At the foot of a robot's stand, a vertical steel tube, 150 mm outside and 5 mm thick, has to be joined to a flat steel floor plate. This part makes the joint. The plate offers six M8 threads on a 175 mm circle about the tube's axis, 60° apart, and has clear flat room at least 240 mm across. The screws go in from above, beside the tube. The worst tipping moment is 270 N m, in any direction. The stand works indoors among oil mist and splashes, and 800 are built a year.

A flat ring welded to the tube is enough. S235 welds readily to the column and can be cut from 12 mm plate by laser, holes included.

The outside is 210 mm, which leaves 13 mm of steel beyond each 9 mm hole. An M8 head, 13 mm across, then stands 87.5 − 6.5 − 75 = 6 mm from the tube, which is the room for the weld. The 100 mm bore leaves a 20 mm ledge inside the tube.

If one screw took the whole moment about the opposite edge, it would carry 270 / (0.105 + 0.0875) = 1.4 kN, little for an M8. That force acts 12.5 mm from the tube. Over a 40 mm strip of 12 mm plate it gives about 18 MPa. Three screws in alternate holes therefore suffice. Paint keeps off rust.

CAD program (CadQuery, mm):

```python
"""Foot flange."""

import cadquery as cq

CLEAR = {2: 2.4, 2.5: 2.9, 3: 3.4, 4: 4.5, 6: 6.6, 8: 9}
FOOT_FLANGE_D, FOOT_FLANGE_T, FOOT_FLANGE_PCD, FOOT_FLANGE_BORE = 210, 12, 175, 100

flange = (
    cq.Workplane("XY")
    .circle(FOOT_FLANGE_D / 2)
    .circle(FOOT_FLANGE_BORE / 2)
    .extrude(FOOT_FLANGE_T)
    .faces(">Z")
    .workplane(origin=(0, 0, FOOT_FLANGE_T))
    .polarArray(FOOT_FLANGE_PCD / 2, 0, 360, 6)
    .hole(CLEAR[8])
)

result = flange
```
